The first gear of a toy's reduction sits on a small motor and has to run without slipping or splitting.

- Motor shaft: plain steel, 2 mm across, 9 mm long from the motor's face. A boss round it stands 1.6 mm high.
- Mating gear: 36 teeth, module 0.5, 20° pressure angle, 11.5 mm from the shaft. Its teeth lie 1.8 to 3.8 mm from the motor's face.
- A second gear of the same size and on the same axis begins 6.6 mm from the face. The pinion mustn't touch it.
- Speed up to 12,000 rpm; torque 0.7 mN m rated and 3.5 mN m stalled.
- Pushed on in assembly, without glue or a key.
- Dry indoor use, 100,000 a year.

At 11.5 mm between centres, a 36-tooth gear of module 0.5 leaves 10 teeth for the pinion. Stalled, it passes 3.5 N mm / 2.5 mm = 1.4 N at the teeth, which is light enough for plastic. I choose injection-moulded acetal because it runs dry against another gear.

The difficulty is the hub: only 0.9 mm remains between the bore and the tooth roots. An interference of 0.18 mm all round would stretch that ring by 10%, which is too much. The bore is therefore 1.96 mm, only 0.04 mm under the shaft. That still stretches the whole ring, but by 2%, an ordinary press fit for acetal. Three small crush ribs reach in to 1.82 mm and add grip where they stand.

The mating gear uses about 2 mm of tooth length, but the pinion is 4.2 mm long to give the ribs more grip. Starting 1.9 mm from the motor's face, it ends at 6.1 mm, which leaves 0.5 mm to the second gear. The gate is in the end away from the motor.

The part in build123d (millimetres):

```python
"""Motor pinion. Z = 0 is its end toward the motor, 1.9 mm from the motor's face; Z points away from the motor."""

import math
from build123d import *

def polar(radius, angle, about=(0, 0)):
    return about[0] + radius * math.cos(math.radians(angle)), about[1] + radius * math.sin(math.radians(angle))


def bearing(a, b):
    return math.degrees(math.atan2(b[1] - a[1], b[0] - a[0]))


DRAFT, FINE = 1, 0.6  # degrees: open walls; deep walls, ribs and bores
GRIP = 2.5
CRUSH, CRUSH_D = 0.07, 0.6  # crush ribs bring this press fit to 0.18, nearly twice what a moulding strays
FINE_M = 0.5
M = 1
PINION = 10
SHAFT_D = 2
MOTOR_PINION_L = 4.2


def disc(at, d):
    return Sketch([Face(Wire.make_circle(d / 2, Plane(origin=(*at, 0))))])


def patch(points, r=0):
    with BuildSketch() as sketch:
        area = sum(a[0] * b[1] - a[1] * b[0] for a, b in zip(points, [*points[1:], points[0]]))
        Polygon(*(points if area > 0 else points[::-1]), align=None)
        if r:
            fillet(sketch.vertices(), r)
    return sketch.sketch


def oblong(x0, x1, y0, y1, r=0):
    return patch([(x0, y0), (x1, y0), (x1, y1), (x0, y1)], r)


def teeth(count, module=M):
    """20 degree involute teeth with backlash for moulding; the first tooth points along X."""
    pitch, involute = module * count / 2, lambda a: math.tan(a) - a
    base, tip, root = pitch * math.cos(math.radians(20)), pitch + 0.95 * module, pitch - 1.25 * module
    half = lambda r: math.degrees((math.pi / 4 - 0.05) * module / pitch + involute(math.radians(20)) - involute(math.acos(base / r)))
    foot = base if base > root + 0.15 * module else max(root, base)
    low, neck, edges = foot if foot < root + 0.15 * module else root, half(foot) * (0.92 if count < 14 else 1), []
    for k in range(count):
        at = lambda r, a: Vector(*polar(r, k * 360 / count + a))
        for hand in (-1, 1):
            edges.append(Edge.make_three_point_arc(at(foot, hand * half(foot)), at(pitch, hand * half(pitch)), at(tip, hand * half(tip))))
            if low < foot:
                edges.append(Edge.make_line(at(low, hand * neck), at(foot, hand * half(foot))))
        edges += [Edge.make_line(at(tip, -half(tip)), at(tip, half(tip))), Edge.make_line(at(low, neck), at(low, 360 / count - neck))]
    face = Face(Wire.combine(edges)[0])
    return Sketch([face if face.normal_at().Z > 0 else -face])


def prism(outline, z0, z1, lean=DRAFT):
    """The outline at z0, drawn to z1; it narrows on the way by the draft."""
    solids = []
    for face in outline.faces():
        solid = Solid.extrude(Pos(Z=z0) * face, (0, 0, z1 - z0))
        walls = [f for f in solid.faces() if abs(f.normal_at().Z) < 0.5]
        solids.append(solid.draft(walls, Plane((0, 0, z0), z_dir=(0, 0, z1 - z0)), lean) if lean else solid)
    return Part(solids)


def pad(outline, z0, z1, lean=DRAFT):
    add(prism(outline, z0, z1, lean))


def pocket(outline, z0, z1, lean=DRAFT):
    add(prism(outline, z0, z1, lean), mode=Mode.SUBTRACT)


def crush_ribs(outline, z0, z1, way=-1, proud=CRUSH):
    """Ribs along a hole (-1) or a pin (1): three or six round a circle, or one on every other flat."""
    edges, middle, count = outline.wire().order_edges(), tuple(outline.center())[:2], 3 if outline.area < 100 else 6
    sunk = lambda p: tuple(p - (p - Vector(middle)).normalized() * way * (CRUSH_D / 2 - proud))[:2]
    if len(edges) == 1:
        ribs = [disc(sunk(edges[0] @ (k / count)), CRUSH_D) for k in range(count)]
    else:
        ribs = [Location(at, bearing(middle, at)) * oblong(-CRUSH_D / 2, CRUSH_D / 2, -0.2, 0.2) for at in (sunk(edge @ 0.5) for edge in edges[::2])]
    pad(Sketch(ribs), z0, z1, 0)


def socket(outline, z0, z1, lean=FINE):
    land = z0 + math.copysign(GRIP, z1 - z0)
    pocket(outline, z0, land, 0)
    pocket(outline, land, z1, lean)


def grip(outline, z0, z1, proud=CRUSH):
    """A ribbed hole that a plain pin is pressed into."""
    if abs(z1 - z0) > 2 * GRIP:
        socket(outline, z0, z1)
    else:
        pocket(outline, z0, z1, 0)
    crush_ribs(outline, z0, z1, -1, proud)


with BuildPart() as gear:
    pad(teeth(PINION, FINE_M), 0, MOTOR_PINION_L, 0)
    grip(disc((0, 0), SHAFT_D - 0.04), 0, MOTOR_PINION_L)

result = gear.part
```
